Design the middle section of a micro servo's case. Zero is mid-length on the upper seam; X runs toward the output, Z up. Millimetres.

The top case (Z 0) and cover (Z -8) are 20.5 x 8.2 outside, with 7.2-wide round-ended rooms centred on X ±6.15. M1 screws pass at X ±9.35, Y ±3.2. Gear pins: 1 at X 1.75, loaded 68 N at Z 4.9 and 28 N at Z 3.1, and 0.8 at X -2.15; the top case seats their upper ends, from Z 5.98 and 3.73. Their lowest gears, 6.18 across, start at Z 0.95 and 0.15. Bush: 3.02, X 6.15. Motor: 7 x 8.8, nose 3, X -5.9, face Z -1.2. Potentiometer: 6 wide, X 6.15, Z -1, with a square end toward the motor at X 2.95. Board: 6.9 wide, top Z -10.

The output wheel's pin, 1.4 at radius 2.2, from the wheel at Z 3.9 down to Z 3, must stop 66° from +X either way, under 105 N. Indoor use; 1,500 yearly.

Everything here hangs on one deck, so I mill the part from 6061-T6 and cut all the deck's seats in one set-up. Anodising protects it.

The deck is 1 mm thick. That is short for the loaded 1 mm pin, so a beam across the underside gives it 2.2 mm of seat. Both pin holes are 0.01 mm under the pins' nominal size, for a press fit. A 0.15 mm land and a 0.95 mm saddle carry the lowest gears; the saddle is cut open toward the neighbouring wheel.

Two posts rise to Z 3.6, which gives the stop pin 0.6 mm of overlap. Their faces stand 0.2 mm past the output axis, so a 1.4 mm pin at radius 2.2 meets them at 66°.

Below, a 7.2 mm room leaves 0.1 mm for glue on either side of the motor and keeps 0.5 mm side walls. Flats 6.1 mm apart stop the potentiometer turning. Ribs run down to Z -10 as board seats, and a 0.6 mm lip locates the top case.

CAD program (build123d, mm):

```python
"""Middle case."""

from build123d import *

LENGTH, WIDTH, EDGE_R = 20.5, 8.2, 0.5
MIDDLE_H = 8
WALL = 0.5
ROOM_R = WIDTH / 2 - WALL
SEAM_BREAK = 0.08
SEAM_Z = -MIDDLE_H
SCREW_INSET = 0.9
SCREW_HOLE = 1.1
SCREWS = [(sx * (LENGTH / 2 - SCREW_INSET), sy * (WIDTH / 2 - SCREW_INSET)) for sx in (-1, 1) for sy in (-1, 1)]
STAGES = [(0.15, 10, 40, 0.6), (0.15, 12, 40, 0.6), (0.15, 12, 40, 0.6), (0.15, 12, 40, 1.1), (0.2, 11, 33, 2)]
LEVEL_GAPS, END_PLAY, STACK_PLAY = [0.15, 0.2, 0.2, 0.2, 0.25], 0.03, 0.05  # the gap under each wheel
CENTRES = [m * (pinion + wheel) / 2 for m, pinion, wheel, _ in STAGES]
LEVELS = [sum(s[3] for s in STAGES[:k]) + sum(LEVEL_GAPS[:k + 1]) for k in range(len(STAGES))]
WHEEL_TOPS = [z + s[3] for z, s in zip(LEVELS, STAGES)]
OUTPUT_X = (LENGTH - WIDTH) / 2
PIN_B_X = OUTPUT_X - CENTRES[4]
PIN_C_X = PIN_B_X - CENTRES[1]
MOTOR_X = PIN_C_X - CENTRES[0]
GEAR_TOPS = [z - END_PLAY for z in LEVELS[2:4]] + [z + END_PLAY for z in WHEEL_TOPS[3:]]  # gears 3 and 4 ride on the pinions of gears 1 and 2
PIN_B_D, PIN_B_L, PIN_C_D, PIN_C_L = 1, 9.8, 0.8, 5.5
PIN_GRIP = 0.01
PIN_PLAY = 0.008
PIN_SEAT_ANGLE = 118
PIN_C_PLAY = 0.02
BUSH_SEAT = 3
PIN_BOSS_Z, WHEEL_ROOM_Z = GEAR_TOPS[2] + STACK_PLAY, GEAR_TOPS[3] + STACK_PLAY  # the faces that keep the gears down
DECK_T, BEAM_T, BEAM_W = 1, 2.2, 2.1  # a beam across the deck's underside deepens the seat of pin B
PINS = [(PIN_B_X, PIN_B_D, -BEAM_T, PIN_B_L, WHEEL_ROOM_Z, PIN_PLAY), (PIN_C_X, PIN_C_D, -DECK_T, PIN_C_L, PIN_BOSS_Z, PIN_C_PLAY)]
LAND_D, SADDLE_D, SADDLE_BORE, SADDLE_OPEN = 2, 2.8, 1.6, 0.5  # gears 1 and 2 ride on these; the saddle is open toward the first wheel
PILOT_PLAY, LIP_W, LIP_H = 0.02, 0.33, 0.6
DECK_R = ROOM_R - PILOT_PLAY - LIP_W
POST_X, POST_Y, POST_H = (-3.3, 0.2), 1.75, 3.6  # the two stops for the output wheel's pin, from the output axis
RIB_X, RIB_W, RIB_Y, SEAT_L = 3.3, 1.2, 3.05, 1.6  # a rib on each side wall ends in a seat for the board, which also locates the cover
CORNER_R, POCKET_R = 0.8, 1.3
COVER_PILOT_W, MOTOR_END_X = 3.6, MOTOR_X + 0.05  # the cover's pilot at the motor end, and the centre of the room's round end
LEAD_IN, EDGE_BREAK = 0.3, 0.12
MOTOR_L = 8.8
NOSE_D = 3
MOTOR_Z = -DECK_T - 0.2  # the board's seats set the height; the glue line under the deck takes up the motor's length
BOARD_TOP = MOTOR_Z - MOTOR_L
ABOVE = (Align.CENTER, Align.CENTER, Align.MIN)


def level(z):
    return Plane.XY.offset(z)


def case_outline():
    with BuildSketch() as outline:
        RectangleRounded(LENGTH, WIDTH, EDGE_R)
    return outline.sketch


def stadium(x0, x1, radius):
    """Two half circles about x0 and x1, and the straights between them."""
    with BuildSketch() as outline:
        with Locations(((x0 + x1) / 2, 0)):
            SlotCenterToCenter(x1 - x0, 2 * radius)
    return outline.sketch


def round_room(x0, x1, radius):
    """A half circle about x0, and straights to a square end with round corners at x1."""
    with BuildSketch() as outline:
        with Locations((x0, 0)):
            Circle(radius)
        with Locations(((x0 + x1) / 2, 0)):
            Rectangle(abs(x1 - x0), 2 * radius)
        with Locations((x1, 0)):
            Rectangle(2 * radius, 2 * radius, align=(Align.MIN if x1 > x0 else Align.MAX, Align.CENTER), mode=Mode.SUBTRACT)
        fillet(outline.vertices().filter_by(lambda v: abs(v.X - x1) < 0.01 and abs(v.Y) > radius / 2), POCKET_R)
    return outline.sketch


def deck_outline():
    """The gear deck, inside the lip that locates the top case. It narrows between the two posts."""
    face = OUTPUT_X + POST_X[1]
    with BuildSketch() as outline:
        with Locations((OUTPUT_X, 0)):
            Circle(DECK_R)
        with Locations((face, 0)):
            Rectangle(WIDTH, WIDTH, align=(Align.MIN, Align.CENTER), mode=Mode.INTERSECT)
        fillet(outline.vertices().group_by(Axis.X)[0], CORNER_R)
        with Locations((face, 0)):
            Rectangle(face - PIN_B_X, 2 * POST_Y, align=(Align.MAX, Align.CENTER))
        add(stadium(-OUTPUT_X, PIN_B_X, DECK_R))
    return outline.sketch


def post_outline():
    """The two stops for the output wheel's pin; each tails off round the wheels on pin B."""
    with BuildSketch() as outline:
        with Locations((OUTPUT_X + sum(POST_X) / 2, 0)):
            Rectangle(POST_X[1] - POST_X[0], WIDTH)
        add(stadium(-OUTPUT_X, OUTPUT_X, ROOM_R - PILOT_PLAY), mode=Mode.INTERSECT)
        add(deck_outline(), mode=Mode.SUBTRACT)
    return outline.sketch


def saddle_outline():
    with BuildSketch() as outline:
        with Locations((PIN_B_X, 0)):
            Circle(SADDLE_D / 2)
            Circle(SADDLE_BORE / 2, mode=Mode.SUBTRACT)
        with Locations((PIN_B_X - SADDLE_OPEN, 0)):
            Rectangle(WIDTH, WIDTH, align=(Align.MAX, Align.CENTER), mode=Mode.SUBTRACT)
    return outline.sketch


def lower_room():
    """The room of motor and potentiometer, with a rib on each side wall."""
    with BuildSketch() as outline:
        add(round_room(MOTOR_END_X, RIB_X - RIB_W / 2, ROOM_R))
        add(round_room(OUTPUT_X, RIB_X + RIB_W / 2, ROOM_R))
        with Locations((RIB_X, 0)):
            Rectangle(RIB_W + 2 * POCKET_R, 2 * RIB_Y)
    return outline.sketch


def deck_pockets():
    """On either side of the beam: the motor's pocket, and the potentiometer's, whose flats keep it from turning."""
    return [round_room(MOTOR_END_X, PIN_B_X - BEAM_W / 2, ROOM_R), round_room(OUTPUT_X, PIN_B_X + BEAM_W / 2, RIB_Y)]


def seat_outline():
    with BuildSketch() as outline:
        with Locations((RIB_X, 0)):
            Rectangle(SEAT_L, 2 * (ROOM_R - PILOT_PLAY))
            Rectangle(SEAT_L, 2 * RIB_Y, mode=Mode.SUBTRACT)
    return outline.sketch


def pilot_outline():
    """What enters the bottom cover at the motor end."""
    with BuildSketch() as outline:
        add(stadium(-OUTPUT_X, 0, ROOM_R - PILOT_PLAY))
        Rectangle(LENGTH, COVER_PILOT_W, mode=Mode.INTERSECT)
        add(stadium(MOTOR_END_X, OUTPUT_X, ROOM_R), mode=Mode.SUBTRACT)
    return outline.sketch


with BuildPart() as case:
    extrude(case_outline(), -MIDDLE_H)
    ends = case.edges().group_by(Axis.Z)
    chamfer(ends[0] + ends[-1], SEAM_BREAK)
    # Lip and stops on the deck
    with BuildSketch():
        add(stadium(-OUTPUT_X, OUTPUT_X, ROOM_R - PILOT_PLAY))
    extrude(amount=LIP_H)
    chamfer(case.edges().group_by(Axis.Z)[-1], EDGE_BREAK)
    extrude(deck_outline(), LIP_H, dir=(0, 0, 1), mode=Mode.SUBTRACT)
    extrude(post_outline(), POST_H, dir=(0, 0, 1))
    chamfer(case.edges().group_by(Axis.Z)[-1].filter_by(lambda e: abs(e.center().Y) > ROOM_R - LEAD_IN / 2), LEAD_IN)
    extrude(saddle_outline(), LEVELS[1], dir=(0, 0, 1))
    with Locations((PIN_C_X, 0)):
        Cylinder(LAND_D / 2, LEVELS[0], align=ABOVE)
    # Room for motor and potentiometer; the motor is bonded in its round end
    extrude(level(-BEAM_T) * lower_room(), MIDDLE_H, dir=(0, 0, -1), mode=Mode.SUBTRACT)
    for pocket in deck_pockets():
        extrude(level(-DECK_T) * pocket, BEAM_T, dir=(0, 0, -1), mode=Mode.SUBTRACT)
    extrude(level(SEAM_Z) * pilot_outline(), LIP_H, dir=(0, 0, -1))
    extrude(level(SEAM_Z) * seat_outline(), SEAM_Z - BOARD_TOP, dir=(0, 0, -1))
    chamfer(case.edges().group_by(Axis.Z)[0].filter_by(lambda e: abs(e.center().Y) > ROOM_R - EDGE_BREAK), EDGE_BREAK)
    with Locations((MOTOR_X, 0)):
        Hole(NOSE_D / 2, DECK_T)
        with Locations((0, 0, -DECK_T)):
            Cone(NOSE_D / 2 + EDGE_BREAK, NOSE_D / 2, EDGE_BREAK, align=ABOVE, mode=Mode.SUBTRACT)
    with Locations((OUTPUT_X, 0)):
        Hole(BUSH_SEAT / 2, DECK_T)
    for (x, diameter, *_), mouth in zip(PINS, (0, LEVELS[0])):
        with Locations((x, 0, mouth)):
            CounterSinkHole((diameter - PIN_GRIP) / 2, diameter / 2 + EDGE_BREAK, BEAM_T, PIN_SEAT_ANGLE)
    with Locations(*SCREWS):
        Hole(SCREW_HOLE / 2, MIDDLE_H)

result = case.part
```
